- The front of a robotic mower's floating body: it takes the hits and carries the magnet that reports them.
- Datum: drive axle x = 0, ground z = 0, nose toward −x.
- It continues the body's outline downward: (−215, 0), (−203, ±74), (−172, ±135), (−143, ±166).
- The body's lower edge above it is at z = 125 at the nose, 123 at y = ±74, and falls to about 59 at the ends.
- Fixing points on the body: bosses facing down at (−156, ±88, 116) and (−122, ±138, 100), for 4.2 mm screws from below.
- Magnet: a ring of 20 × 5 × 5 mm held by a 4.2 mm screw, front face at (−188, 0, 102).
- Keep at least 45 mm above the ground.
- Load: 7.3 kg at 0.38 m/s, stopped in 5 mm, about 105 N.
- 60,000 a year, outdoors.

Repeated knocks call for a tough plastic, so this is PP with a 3 mm wall, in a UV-stabilised grade because plain PP turns brittle in the sun. The wall hangs 0.8 mm below the body's edge and is about 52 mm high at the nose, running out to narrow ends at the sides. Its lower edge is 72 mm up at the nose, where tufts would catch, and about 52 mm at the ends.

All four lugs run straight back from the wall, and so does the magnet's post. The mould can then open forward along one line, and only the four screw holes need side pins. Each lug is a channel: a web 2.6 mm thick at its tip with two ribs about 8 mm deep beneath it. Draft brings the web to about 3.8 mm where it meets the 3 mm wall, so a sink mark may show on the face there. The rear pair is over 50 mm long and would be limp as a flat strip. A straight hit lands on the nose, between the front pair, and these two take nearly all of the 105 N, about 53 N each.

A plain wall is too weak for that hit. Between the front lugs it is a strip of 52 × 3 mm over 176 mm. Even held fast at both ends it sees 105 × 176 / 8 = 2,310 N·mm, which is about 30 MPa, the yield of PP, and it bends in by nearly 20 mm. Its slight curve helps little, as each lug can swing on its one screw. So two level ribs stand behind the wall, 14 mm deep, running from one rear lug past the front pair to the other. They are 1.8 mm thick at the root, 60% of the wall, to keep sink marks on the face faint. The lower one is at z = 85. The upper one, at z = 114.5, runs into the webs of the front lugs; a little lower, it would leave only a sliver of mould steel between itself and the webs. Even if the lugs don't hold its ends fast at all, the wall then sees 105 × 176 / 4 = 4,620 N·mm, which is about 19 MPa at the ribs' edges, and it bends in by about 3 mm. The ribs leave the mould along the same line.

Raised dots in 11 columns a side decorate the face. They shrink from 1.7 to 1.0 mm in radius toward the ends.

CAD program (CadQuery, mm):

```python
"""Bumper."""

import math
import cadquery as cq

WALL = 3
DRAFT, PIN_DRAFT = 1, 0.7  # degrees, on walls and on core pins
SLOPE = math.tan(math.radians(DRAFT))
SEAM = 0.8  # gap between two body panels
WAIST = [(-219, 0), (-206, 77), (-176, 135), (-121, 191), (-53, 194), (15, 194), (86, 193), (162, 189), (242, 171), (316, 133), (360, 72), (366, 0)]
CREASE = [(-220, 108), (-150, 109), (-100, 111), (0, 122), (96, 135), (171, 143), (252, 149), (370, 153)]
HEM = [(0, 125), (1, 123), (1.6, 122), (1.9, 121), (2.1, 117), (2.3, 104), (2.45, 83), (2.56, 61), (2.64, 53), (2.8, 52), (3.3, 50), (4, 46), (4.8, 45), (5.4, 50),
       (5.8, 58), (5.9, 65), (6, 78), (6.15, 87), (6.4, 93), (7.2, 108), (8.2, 128), (9, 140), (10, 147), (11, 148)]
BUMPER_HEM = [(0, 72), (1, 71), (1.8, 69), (2.1, 66), (2.25, 59), (2.4, 53), (2.6, 52)]
BUMPER_END = 2.58
DOT_COLUMNS = 11
DOT_STEP = 0.16
DOT_LOW = 77
DOT_PITCH = 11
BUMPER_WELLS = [(-156, 88, 116), (-122, 138, 100)]  # x, y, height of the lug
BUMP_MAGNET = (-188, 0, 102)
BIG = (4.2, 8, 3.3, 4.6, 8.6)
RIB_LEVELS = (85, BUMPER_WELLS[0][2] - WALL / 2)  # the upper rib runs into the webs of the front lugs
RIB_DEEP = 14
RIB_T = 1.8  # at the root
RIB_END = 2.05  # station of the rear lugs


def blend(values, u, odd=False):
    """A cubic B-spline over the stations, mirrored at nose and tail."""
    last = len(values) - 1
    i = max(min(math.floor(u), last - 1), 0)
    t = u - i
    weights = ((1 - t) ** 3, 3 * t ** 3 - 6 * t * t + 4, -3 * t ** 3 + 3 * t * t + 3 * t + 1, t ** 3)
    return sum(w / 6 * values[last - abs(last - abs(j))] * (-1 if odd and not 0 <= j <= last else 1) for j, w in enumerate(weights, i - 1))


def level(rows, x):
    """A fair curve through the rows (x, value), which doesn't overshoot between them."""
    rates = [(b[1] - a[1]) / (b[0] - a[0]) for a, b in zip(rows, rows[1:])]
    slopes = [rates[0], *(2 * p * q / (p + q) if p * q > 0 else 0 for p, q in zip(rates, rates[1:])), rates[-1]]
    k = min(max(sum(r[0] <= x for r in rows) - 1, 0), len(rows) - 2)
    h = rows[k + 1][0] - rows[k][0]
    t = (x - rows[k][0]) / h
    return (1 + 2 * t) * (1 - t) ** 2 * rows[k][1] + t * t * (3 - 2 * t) * rows[k + 1][1] + h * t * (1 - t) * ((1 - t) * slopes[k] - t * slopes[k + 1])


def ease(a, b, reach):
    """The higher of two surfaces, with a blend where they meet."""
    return max(a, b) + (max(reach - abs(a - b), 0) / reach) ** 3 * reach / 6


def steps(start, end, count):
    return [start + (end - start) * k / count for k in range(count + 1)]


def plan(rows, u, inset=0.0, z=0.0):
    """The point of a plan outline at station u, moved inward by inset."""
    xs, ys = zip(*rows)
    point = lambda v: cq.Vector(blend(xs, v), blend(ys, v, odd=True), z)
    way = (point(u + 1e-4) - point(u - 1e-4)).normalized()
    return point(u) + cq.Vector(way.y, -way.x, 0) * inset


def ring(section, stations):
    """A solid run from the nose round the mower and mirrored across it. section(u) gives the corners
    of the closed cross-section; a straight face joins each corner's rail to the next."""
    cuts = [section(u) for u in stations]
    faces = []
    for side in (1, -1):
        rails = []
        for corner in zip(*cuts):
            points = [cq.Vector(p.x, side * p.y, p.z) for p in corner]
            start = (points[1] - points[0]) * (1 / (stations[1] - stations[0]))
            end = (points[-1] - points[-2]) * (1 / (stations[-1] - stations[-2]))
            rails.append(cq.Edge.makeSpline(points, tangents=[cq.Vector(0, start.y, 0), end], parameters=stations, scale=False))
        faces += [cq.Face.makeRuledSurface(a, b) for a, b in zip(rails, rails[1:] + rails[:1])]
        corners = [cq.Vector(p.x, side * p.y, p.z) for p in cuts[-1]]
        faces.append(cq.Face.makeFromWires(cq.Wire.makePolygon(corners, close=True)))
    return cq.Solid.makeSolid(cq.Shell.makeShell(faces))


def taper(x, y, tip, root, d):
    """A drafted boss or core pin, d across at its tip."""
    h = abs(root - tip)
    return cq.Solid.makeCone(d / 2, d / 2 + h * math.tan(math.radians(PIN_DRAFT)), h, cq.Vector(x, y, tip), cq.Vector(0, 0, root - tip))


def pilot(x, y, floor, mouth, screw):
    """The cored hole in which a screw forms its thread."""
    return taper(x, y, floor, mouth, screw[2] - 2 * abs(mouth - floor) * math.tan(math.radians(PIN_DRAFT)))


def rib(start, end, tip, root, t):
    """A drafted rib between two points of the plan, t thick at its tip."""
    a, b = cq.Vector(*start), cq.Vector(*end)
    along = (b - a).normalized()
    across = cq.Vector(-along.y, along.x, 0)
    grow = abs(root - tip) * math.tan(math.radians(PIN_DRAFT))
    loop = lambda z, g: cq.Wire.makePolygon(
        [p + along * (e * g) + across * (s * (t / 2 + g)) + cq.Vector(0, 0, z) for p, e, s in ((a, -1, -1), (b, 1, -1), (b, 1, 1), (a, -1, 1))], close=True)
    return cq.Solid.makeLoft([loop(tip, 0), loop(root, grow)], True)


def stud(at, normal, r, h):
    """A raised dot, r in radius and h high."""
    ball = (r * r + h * h) / (2 * h)
    low = math.degrees(math.asin(max(ball - h - 0.4, 0) / ball))
    return cq.Solid.makeSphere(ball, at - normal * (ball - h), normal, low, 90, 360)


BUMPER_STATIONS = steps(0, 1.8, 9)[:-1] + steps(1.8, 2.5, 14) + [BUMPER_END]


def crease(u):
    return ease(level(CREASE, plan(WAIST, u).x), level(HEM, u) + 2, 10)


def flank(u, z):
    """Inset of the wall below the crease: it stands out by its draft instead of tucking in."""
    return (z - crease(u)) * SLOPE


def bumper_section(u):
    high = level(HEM, u) - SEAM * math.hypot(1, (level(HEM, u + 0.01) - level(HEM, u - 0.01)) / 1.5)
    low = level(BUMPER_HEM, u)
    return [plan(WAIST, u, flank(u, z) + d, z) for z, d in ((low, 0), (high, 0), (high, WALL), (low, WALL))]


def rib_section(u, z):
    """A level rib that stiffens the wall from behind, drafted toward its edge."""
    root = RIB_T / 2
    edge = root - RIB_DEEP * math.tan(math.radians(PIN_DRAFT))
    return [plan(WAIST, u, flank(u, z) + d, z + h) for d, h in ((WALL / 2, -root), (WALL / 2, root), (WALL + RIB_DEEP, edge), (WALL + RIB_DEEP, -edge))]


def bumper_lugs():
    """For each boss on the body: where its lug leaves the wall, and the boss's place."""
    line = [plan(WAIST, u, 1.6) for u in steps(0, 3, 300)]
    return [(min(line, key=lambda p: abs(p.y - y)).x, x, side * y, z) for x, y, z in BUMPER_WELLS for side in (1, -1)]


bumper = cq.Workplane(obj=ring(bumper_section, BUMPER_STATIONS))
for z in RIB_LEVELS:  # carry a hit on the nose to the lugs
    bumper = bumper.union(ring(lambda u: rib_section(u, z), steps(0, RIB_END, 12)))

wall = ring(lambda u: [plan(WAIST, u, i, z) for i, z in ((1.4, 60), (1.4, 130), (60, 130), (60, 60))], steps(0, 3, 12))
for root, x, y, z in bumper_lugs():  # lugs for the screws
    turn = cq.Plane((0, y, z - WALL / 2), (0, 1, 0), (1, 0, 0))
    web = rib((-7.2, 0), (7.2, 0), x + 7, root - 14, WALL - 0.4)
    sides = [rib((a, -9), (a, 0), x + 6, root - 14, 1.6) for a in (-6, 6)]
    channel = web.fuse(*sides).clean()
    bumper = bumper.union(cq.Workplane(obj=channel.moved(turn.location).intersect(wall)))

x, y, z = BUMP_MAGNET
along = cq.Plane((0, y, z), (0, 1, 0), (1, 0, 0)).location
bumper = bumper.union(taper(0, 0, x, plan(WAIST, 0, 1.4).x, BIG[4] - 0.6).moved(along))  # the magnet's post
bumper = bumper.cut(pilot(0, 0, plan(WAIST, 0, WALL).x, x, BIG).moved(along))

dots = []
for column in range(DOT_COLUMNS):
    u, r = (column + 0.5) * DOT_STEP, 1.7 - 0.07 * column
    out = plan(WAIST, u, -1) - plan(WAIST, u)
    for z in [DOT_LOW + DOT_PITCH * (k + column % 2 / 2) for k in range(4)]:
        at = plan(WAIST, u, flank(u, z), z)
        dots += [stud(cq.Vector(at.x, s * at.y, z), cq.Vector(out.x, s * out.y, 0), r, 0.42 * r) for s in (1, -1)]
bumper = bumper.union(cq.Workplane().newObject(dots))

for x, y, z in BUMPER_WELLS:
    bumper = bumper.cut(cq.Workplane("XY", origin=(0, 0, z - 5)).pushPoints([(x, y), (x, -y)]).circle(BIG[3] / 2).extrude(7))

result = bumper
```
